The vertical carriage plate of a soldering head carries the spindle housing on its front and runs on guides behind. Origin: spindle axis at the level of the head's underside, x right, y rearward, z up, with the carriage at its top position.

Four guide blocks have their faces at y 88, centred at x −39 and 69, z 129 and 178. Each has four M3 threads, only 3.5 mm deep, 20 mm apart in x and 15 in z. The spindle housing's flat back is at y 80, x −6 to 36, z 112 to 152. It has M4 threads at x 1 and 29, z 118 and 132, and 3 mm dowels at x 15, z 117 and 146. It also holds the nut of the ball screw that lifts the carriage, upright at x 15, y 59.

Rubber stops end the travel at z 195 above and z 12 below, and 100 mm of stroke is needed between them. A home flag goes on the front at x −21 and −26.5, z 176, with M2.5 screws. The rated load is 3 kg on the spindle axis, at up to 400 mm/s. Plan for 200 a year.

From stop to stop there are 183 mm, and 100 mm of that is stroke. The plate can thus be 83 mm high, and it uses all of it, so its own top and bottom edges meet the rubber stops.

It is 8 mm thick, the distance between housing and guide blocks, and 138 mm wide to cover both rows of blocks. Milled 6061-T6 keeps down the weight that the drive must lift.

The blocks' threads are shallow. Sinking the screw heads 3 mm leaves 5 mm of plate, so an M3 × 8 enters the block by 3 mm and can't bottom at 3.5.

The housing is screwed on from behind with M4, and two reamed holes on its dowels fix the spindle's position. At rest, the ball screw carries the weight, and 3 kg 59 mm ahead of it makes 1.7 N m. Over the blocks' 49 mm spacing, and shared by two rails, that is about 18 N a block. Two M2.5 threads take the flag.

The model, in CadQuery:

```python
"""Z slide."""

import cadquery as cq

CLEAR = {2: 2.4, 2.5: 2.9, 3: 3.4, 4: 4.5, 5: 5.5, 6: 6.6, 8: 9}                       # ISO 273
CAP_HEAD = {2: 3.8, 2.5: 4.5, 3: 5.5, 4: 7, 5: 8.5, 6: 10, 8: 13}                      # ISO 4762
MGN12 = dict(w=12, h=8, pitch=25, sink=4.5, block_w=27, block_l=34.7, block_h=13, holes=(15, 20), tap=3.5)
DOWEL_SLIP = 0.03


def grid(us, vs):
    return [(u, v) for u in us for v in vs]


def both(half, middle=0):
    return (middle - half, middle + half)


def block_holes(size, along=0, across=0):
    return grid(both(size["holes"][0] / 2, along), both(size["holes"][1] / 2, across))


FLAG_SCREWS = grid((6, 11.5), [0])
HEAD_MID = 15
BACK = (101, 111)
Z_RAIL_X = both(54, HEAD_MID)
Z_BLOCKS = (129, 178)
Z_BLOCK_SCREWS = [(x, z) for at_x, at_z in grid(Z_RAIL_X, Z_BLOCKS) for z, x in block_holes(MGN12, at_z, at_x)]
SLIDE_Y = (80, BACK[0] - MGN12["block_h"])
SLIDE_Z = (112, 195)
Z_FLAG = (-15, 176)
HOUSING_SCREWS, HOUSING_DOWELS = grid(both(14, HEAD_MID), (118, 132)), grid([HEAD_MID], (117, 146))

thick = SLIDE_Y[1] - SLIDE_Y[0]
slide = (
    cq.Workplane("XZ", origin=(0, SLIDE_Y[0], 0))
    .center(HEAD_MID, sum(SLIDE_Z) / 2)
    .rect(2 * 69, SLIDE_Z[1] - SLIDE_Z[0])
    .extrude(-thick)
    .edges("|Y")
    .fillet(3)
    .faces("<Y")
    .workplane(origin=(0, SLIDE_Y[0], 0))
    .pushPoints(Z_BLOCK_SCREWS)
    .cboreHole(CLEAR[3], CAP_HEAD[3] + 1, 3)
    .pushPoints(HOUSING_SCREWS)
    .hole(CLEAR[4])
    .pushPoints(HOUSING_DOWELS)
    .hole(3 + DOWEL_SLIP)
    .pushPoints([(Z_FLAG[0] - u, Z_FLAG[1] - v) for u, v in FLAG_SCREWS])
    .hole(2.5)
)

result = slide
```
